A one-way valve is wanted for the top face of a car damper's piston. It lets oil rise almost freely when the wheel goes up, and shuts when the wheel drops. Diameters are about the rod.

- It is held on a 10 mm spigot, between the piston's 14 mm hub and a 12.6 mm spacer 0.8 mm thick. On the spacer lies a washer 20 mm across.
- The piston's face has an inner oil groove from 14 to 20.4 mm, which must stay open at all times through at least 40 mm².
- An outer groove from 22.4 to 28.8 mm is to be shut. It lies between flat lands, the inner one 1 mm wide and the outer one 1.3 mm.
- The cylinder round it is 35 mm in bore; keep 1.5 mm clear of it.
- Shut, it holds 11 MPa from above.
- Oil, -30 to 80 °C. One per damper, 20,000 dampers a year.

A flat disc of hardened spring strip can be valve and return spring in one: clamped at the middle, it bends up at the rim and closes by its own stiffness.

It is 30.8 mm across, so that it covers 1 mm of the outer land, with a 10.1 mm hole. Eight 3 mm windows on a 17.2 mm circle keep the inner groove open. They give 57 mm², end just inside the inner land, and leave webs of 3.6 mm between them. The washer above covers them, and the oil reaches them under its rim through π × 20 × 0.8 = 50 mm², still more than the 40 mm² needed.

The thickness is a balance. Thin opens easily, but when shut the disc must bridge the 3.2 mm groove under 11 MPa. As a simply supported strip, 0.3 mm sees 0.75 × 11 × 3.2² / 0.3² = 940 MPa, well under the strip's 1,750 MPa yield. At 0.2 mm the same sum gives 2,100 MPa.

Discs are blanked and tumbled, so that no burr keeps them off the lands.

The part in CadQuery (millimetres):

```python
"""Check disc."""

import cadquery as cq

slip = 0.1
gallery_w = 3.2
land_w = 1
piston_hub = 14
check_t = 0.3
windows = 8
window_d = 3
spigot_d = 10


def ring(inside, outside, height):
    return cq.Workplane("XY").circle(outside / 2).circle(inside / 2).extrude(height)


def galleries(hub):
    """Mean radii of the inner and the outer gallery round a hub."""
    inner = (hub + gallery_w) / 2
    return inner, inner + gallery_w + land_w


def disc_size(gallery):
    return 2 * gallery + gallery_w + 2 * land_w


hole = spigot_d
hub = piston_hub

inner, outer = galleries(hub)
disc = ring(hole + slip, disc_size(outer), check_t).cut(
    cq.Workplane("XY")
    .polarArray(inner, 0, 360, windows)
    .circle(window_d / 2)
    .extrude(check_t)
)

result = disc
```
